Floor and sloping front panel of a slab lifter's control box, carrying its units. Places are x/y in mm: x from the middle, y back from the bottom front edge, or up the 60° panel.

Sides: 390 overall. Lid: back wall at y 276.5, underside 126.5 up, pressing an 8 wide sponge to 2.

Arms below, M5: ±165/90, ±165/242.

Panel: gauges Ø63 115/81, Ø40 13/83; buzzer Ø30 -80/74; lamp Ø12 -101/96; rocker Ø20 -127/56; voltmeter 28x16 -129/87.

Floor, M5: regulator 93/102, 117/102; solenoid valve 31/132, 49/132; ejector -9/141, -73/123; manifold -2/58, 82/76; filter, underneath, -74/160, -46/160. Board standoffs Ø4.2: 58x42 about -150/129.

Passing through: tank studs M20 65/214, -65/250; bowl Ø36 105/132; tee Ø12 70/132; silencer Ø25.4 -99/132; elbow Ø20 58/67.

Regulator and solenoid valve shift ±3 in x, as pipe joints vary. Water and slurry everywhere. 150 yearly.

Floor, panel and the rim for the lid's sponge are one sheet of 1.5 mm stainless 304. That leaves no seam along the front, where slurry runs down, and the folds stiffen the sheet.

The rim lies 124.5 mm up, 2 below the lid. It is 12 mm wide: the outer bend takes nearly 2, and the sponge needs 8 of the flat that remains. The panel leans back over the floor, so that fold closes to 60° inside. The rim is folded first, then the panel in an acute die.

All openings are laser-cut in the flat sheet. Regulator and solenoid valve get slots that let their screws move 3 mm either way. The filter hangs underneath, so its screws need threads in the floor. M5 would find less than two turns in 1.5 mm, so those holes are 6.4 mm, for clinch nuts. The openings for passing parts are wider than the parts, for example 22 mm for the M20 studs and 42 for the bowl.

The part in FreeCAD (millimetres):

```python
"""Box tray. Floor, sloping panel, and the rim that the lid's gasket bears on.
The bottom front edge, taken as a sharp corner, lies at y = -432, z = 227."""

import FreeCAD as App
import Part
from FreeCAD import Vector
from math import cos, radians, sin, tan

ARM_X = 165
ARM_Z = 207
ARM_H = 40
ARM_TOP = ARM_Z + ARM_H / 2
SHEET, SHEET_R = 1.5, 1.5
BOX_W, BOX_H, BOX_REAR, BOX_FRONT, PANEL_ANGLE = 390, 128, -154, -432, 60
BOX_TOP = ARM_TOP + BOX_H
PANEL_TOP_Y = BOX_FRONT + BOX_H / tan(radians(PANEL_ANGLE))
RIM_W = 12
GASKET_T = 3
GASKET_SQUEEZE = 1
RIM_Z = BOX_TOP - SHEET - GASKET_T + GASKET_SQUEEZE
RIM_Y = BOX_FRONT + (RIM_Z - ARM_TOP) / tan(radians(PANEL_ANGLE))
CLINCH_HOLE = 6.4
BOX_SCREW_YS = (-190, -342)
VACUUM_GAUGE, AIR_GAUGE = (115, 67, 63), (13, 65, 40)
BUZZER, LAMP, ROCKER = (-80, 74, 30), (-101, 52, 12), (-127, 92, 20)
METER, METER_W, METER_H = (-129, 61), 28, 16
OUTLET_Y = -365
TANK_W = 120
TANK_X = 12
TANK_Y = -218
BULKHEAD_THREAD = (20, 1.5)
BULKHEAD_SPOTS = [(x, y, -TANK_W / 2) for x, y in ((53, 0), (-77, 36))]  # the tank's two studs, from its middle
AIR_Y, REGULATOR_X, SOLENOID_X, EJECTOR_X = -300, 105, 40, 15
REGULATOR_L = 40
SOLENOID_L = 30
TRAIN_SLOT = 3
AIR_TEE_L = REGULATOR_X - SOLENOID_X - (REGULATOR_L + SOLENOID_L) / 2
AIR_TEE_X = SOLENOID_X + (SOLENOID_L + AIR_TEE_L) / 2
FEED_X = 30
FILTER_AT = (-60, -238)
MANIFOLD_X = 28
BOARD_AT = (-150, -303)
BOARD_L = 66
BOARD_W = 50
BOARD_EDGE = 4
BOARD_SPOTS = [(i * (BOARD_L / 2 - BOARD_EDGE), k * (BOARD_W / 2 - BOARD_EDGE)) for i in (-1, 1) for k in (-1, 1)]
EXHAUST_X = 114
REGULATOR_HOLES, SOLENOID_HOLES, EJECTOR_HOLES = [(-12, -30), (12, -30)], [(-9, 0), (9, 0)], [(24, -9), (88, 9)]
MANIFOLD_HOLES, FILTER_HOLES = [(-30, -9), (54, 9)], [(-14, -34), (14, -34)]
IN_SLOTS = [((REGULATOR_X, AIR_Y), REGULATOR_HOLES), ((SOLENOID_X, AIR_Y), SOLENOID_HOLES)]
IN_HOLES = [((EJECTOR_X, AIR_Y), [(-x, -y) for x, y in EJECTOR_HOLES]), ((MANIFOLD_X, OUTLET_Y), MANIFOLD_HOLES)]
FLOOR_SLOTS, FLOOR_HOLES, FLOOR_NUTS = ([(x + u, y + v) for (x, y), holes in units for u, v in holes] for units in (IN_SLOTS, IN_HOLES, [(FILTER_AT, FILTER_HOLES)]))
FLOOR_OPENINGS = [*[((TANK_X + x, TANK_Y + y), BULKHEAD_THREAD[0] + 2) for x, y, _ in BULKHEAD_SPOTS], ((REGULATOR_X, AIR_Y), 42), ((AIR_TEE_X, AIR_Y), 18),
                  ((EJECTOR_X - EXHAUST_X, AIR_Y), 28), ((MANIFOLD_X + FEED_X, OUTLET_Y), 24)]
CLEAR = {3: 3.2, 4: 4.5, 5: 5.5, 6: 6.6, 8: 9, 10: 11, 16: 16.25}
SIDES = (-1, 1)


def folded(outside, t=SHEET, r=SHEET_R):
    """The section of a bent sheet whose outer face runs anticlockwise through these points."""
    points = [Vector(0, y, z) for y, z in outside]
    normals = [Vector(1, 0, 0).cross(b - a).normalize() for a, b in zip(points, points[1:])]
    faces = []
    for depth, radius in ((0, r + t), (t, r)):
        edges = []
        start = points[0] + normals[0] * depth
        for corner, m, n in zip(points[1:-1], normals, normals[1:]):
            centre = corner + (m + n) * ((r + t) / (1 + m.dot(n)))
            a, b, c = [centre - v * radius for v in (m, (m + n).normalize(), n)]
            edges += [Part.LineSegment(start, a).toShape(), Part.Arc(a, b, c).toShape()]
            start = c
        edges.append(Part.LineSegment(start, points[-1] + normals[-1] * depth).toShape())
        faces.append(edges)
    outer, inner = faces
    first = Part.LineSegment(points[0] + normals[0] * t, points[0]).toShape()
    last = Part.LineSegment(points[-1], points[-1] + normals[-1] * t).toShape()
    return Part.Face(Part.Wire(outer + [last] + inner[::-1] + [first]))


def slope(down, out=0):
    """(y, z) on the panel: down from where its face, drawn on past the rim, meets the height of the lid's top, and out from its face."""
    a = radians(PANEL_ANGLE)
    return (PANEL_TOP_Y - down * cos(a) - out * sin(a), BOX_TOP - down * sin(a) + out * cos(a))


def on_panel(device, out=0):
    return App.Placement(Vector(device[0], *slope(device[1], out)), App.Rotation(Vector(1, 0, 0), PANEL_ANGLE))


def panel_holes(devices):
    holes = []
    for x, down, d in devices:
        hole = Part.makeCylinder(d / 2 + 0.1, 4 * SHEET)
        holes.append(hole.transformed(on_panel((x, down), -2 * SHEET).toMatrix()))
    w, h = METER_W + 0.2, METER_H + 0.2
    window = Part.makeBox(w, h, 4 * SHEET, Vector(-w / 2, -h / 2, 0))
    holes.append(window.transformed(on_panel(METER, -2 * SHEET).toMatrix()))
    return holes


def floor_hole(x, y, d):
    return Part.makeCylinder(d / 2, 3 * SHEET, Vector(x, y, ARM_TOP - SHEET))


def floor_slot(x, y):
    u, v, z = TRAIN_SLOT, CLEAR[5] / 2, ARM_TOP - SHEET
    a, b = Vector(x - u, y - v, z), Vector(x + u, y - v, z)
    c, d = Vector(x + u, y + v, z), Vector(x - u, y + v, z)
    outline = Part.Wire([
        Part.LineSegment(a, b).toShape(),
        Part.Arc(b, Vector(x + u + v, y, z), c).toShape(),
        Part.LineSegment(c, d).toShape(),
        Part.Arc(d, Vector(x - u - v, y, z), a).toShape(),
    ])
    return Part.Face(outline).extrude(Vector(0, 0, 3 * SHEET))


section = folded([(RIM_Y + RIM_W, RIM_Z), (RIM_Y, RIM_Z), (BOX_FRONT, ARM_TOP), (BOX_REAR - SHEET, ARM_TOP)])
part = section.translated(Vector(-BOX_W / 2, 0, 0)).extrude(Vector(BOX_W, 0, 0))
part = part.cut(panel_holes((VACUUM_GAUGE, AIR_GAUGE, BUZZER, LAMP, ROCKER)))

cuts = [floor_hole(x, y, CLEAR[5]) for x, y in FLOOR_HOLES + [(side * ARM_X, y) for side in SIDES for y in BOX_SCREW_YS]]
cuts += [floor_slot(x, y) for x, y in FLOOR_SLOTS]
cuts += [floor_hole(x, y, CLINCH_HOLE) for x, y in FLOOR_NUTS]
cuts += [floor_hole(BOARD_AT[0] + x, BOARD_AT[1] + y, 4.2) for x, y in BOARD_SPOTS]
cuts += [floor_hole(x, y, d) for (x, y), d in FLOOR_OPENINGS]
part = part.cut(cuts)

result = part
Part.show(result)
```
